- One half of the duct that carries dust from a station's floor trough up to its dust bag, at 20 kPa below the room.
- Datum: x = 0 on the joint with the right half, y to the rear, z up from the floor; this half lies at +x.
- Right half: along the bore its edge is stepped back 1 mm deep and 0.93 mm wide. The joint must be airtight for good.
- Start: a gate in the trough's rear wall, inner face at y −129, 23.3 mm to this side.
- Low run: between a floor at z 5.5 and a wash tray at z 25.8.
- Rise: ahead of ribs at y 108.
- End: an opening in the bag chamber's wall, y 76 to 79, z 275.8 to 296.2, 23.2 mm to this side. The bag's collar sits at y 68 to 71.
- Flow area of the whole duct: 600 mm² or more.
- 60,000 a year.

The tray leaves only 20.3 mm of height, so the duct is flat: 20 mm deep and 23 mm wide in each half. With 1.8 mm walls the whole bore is about 42 × 16 mm, or 680 mm².

A closed tube with two long bends can't leave a mould. Split down its middle, each half is an open tray that a two-plate mould releases. I choose PP because it welds well and dust doesn't harm it. A tongue 0.9 mm wide and 1.5 mm high runs along the edge. It finds the right half's step and melts in the weld. The step is 1 mm deep. With a tongue only as high as that, the edges would meet before any of it melted, and the joint couldn't be trusted to be airtight. So the tongue is 0.5 mm higher; the surplus melts until the edges meet, and leaves a small bead in the bore.

Suction bends the broad faces, and the narrow sides, which are just as thin, give with them. Between the middles of its walls the duct measures 44.2 × 17.8 mm. The moment at the corners is 0.02 MPa × (44.2² − 44.2 × 17.8 + 17.8²) / 12, or 2.47 N mm per mm of length, and 6 × 2.47 / 1.8² is 4.6 MPa. The weld lies at mid-width, where the moment is 0.02 × 44.2² / 8 − 2.47, or 2.41 N mm per mm: 4.5 MPa, nearly as much. PP yields at about 30 MPa. At the weld the bore's side is pulled, where the tongue is, and the outer edges press together.

The bends have an outer radius of 25 mm, to give dust no corner to settle in. At the top a flange stops against the chamber's wall, and the snout runs on to y 67, through the bag's collar.

CAD program (FreeCAD, mm):

```python
"""Duct left."""

import math
import FreeCAD as App
import Part
from FreeCAD import Vector

DRAFT = 1  # degrees, on every moulded wall deeper than 3
LEAST_DRAFT = 0.6
FRAME_WALL = 3
FOOT_H = 3
BASE_TOP = FOOT_H + 2.5
CHAMBER_REAR = 76
DUCT_HALF = 23
DUCT_DEPTH = 20
DUCT_Y = 88
DUCT_TOP = 296
DUCT_WALL = 1.8
TROUGH_Y = (-174, -127)
STEP_DEPTH, WELD_MELT = 1, 0.5  # the right half's step, and how much higher the tongue is, to melt in the weld


def poly(*corners):
    """A square-cornered outline in (y, z); a third number rounds that corner."""
    points = [Vector(0, c[0], c[1]) for c in corners]
    count = len(points)
    bends = []
    for i, corner in enumerate(corners):
        p = points[i]
        r = corner[2] if len(corner) > 2 else 0
        back = (points[i - 1] - p).normalize()
        ahead = (points[(i + 1) % count] - p).normalize()
        middle = p + (back + ahead) * (r * (1 - math.sqrt(0.5)))
        bends.append((r, p + back * r, middle, p + ahead * r))
    edges = []
    for i, (r, start, middle, end) in enumerate(bends):
        if r > 0:
            edges.append(Part.Arc(start, middle, end).toShape())
        edges.append(Part.LineSegment(end, bends[(i + 1) % count][1]).toShape())
    return Part.Wire(edges)


def rect(y0, y1, z0, z1):
    return poly((y0, z0), (y1, z0), (y1, z1), (y0, z1))


def prism(base, top, height):
    """A solid that has the base outline at x = 0, and narrows to the top outline."""
    return Part.makeLoft([base, top.translated(Vector(height, 0, 0))], True, True)


def duct_side(inset, past=0):
    """The dust duct from the trough, under the tray and up to the bag."""
    low, mouth, snout = BASE_TOP + 0.2, TROUGH_Y[1] - 2 - past, CHAMBER_REAR - 9 - past
    out, inner = DUCT_Y + DUCT_DEPTH - inset, DUCT_Y + inset
    return poly((mouth, low + inset), (out, low + inset, DUCT_DEPTH + 5 - inset), (out, DUCT_TOP - inset, DUCT_DEPTH + 5 - inset), (snout, DUCT_TOP - inset),
                (snout, DUCT_TOP - DUCT_DEPTH + inset), (inner, DUCT_TOP - DUCT_DEPTH + inset, 5 + inset), (inner, low + DUCT_DEPTH - inset, 5 + inset), (mouth, low + DUCT_DEPTH - inset))


def duct_prism(inset, past, height):
    shrink = height * math.tan(math.radians(DRAFT))
    return prism(duct_side(inset, past), duct_side(inset + shrink, past - shrink), height)


def duct_half():
    y0, y1 = CHAMBER_REAR + FRAME_WALL, CHAMBER_REAR + FRAME_WALL + 2
    z0, z1 = DUCT_TOP - DUCT_DEPTH - 3, DUCT_TOP + 3
    height = DUCT_HALF + 3
    shrink = height * math.tan(math.radians(LEAST_DRAFT))
    flange = prism(rect(y0, y1, z0, z1), rect(y0 + shrink, y1 - shrink, z0 + shrink, z1 - shrink), height)
    half = duct_prism(0, 0, DUCT_HALF).fuse(flange).removeSplitter()
    return half.cut(duct_prism(DUCT_WALL, 2, DUCT_HALF - DUCT_WALL))


tongue = Part.Face(duct_side(DUCT_WALL / 2)).cut(Part.Face(duct_side(DUCT_WALL, 2)))
tongue = tongue.extrude(Vector(-STEP_DEPTH - WELD_MELT, 0, 0))

result = duct_half().multiFuse(tongue.Solids).removeSplitter()
Part.show(result)
```
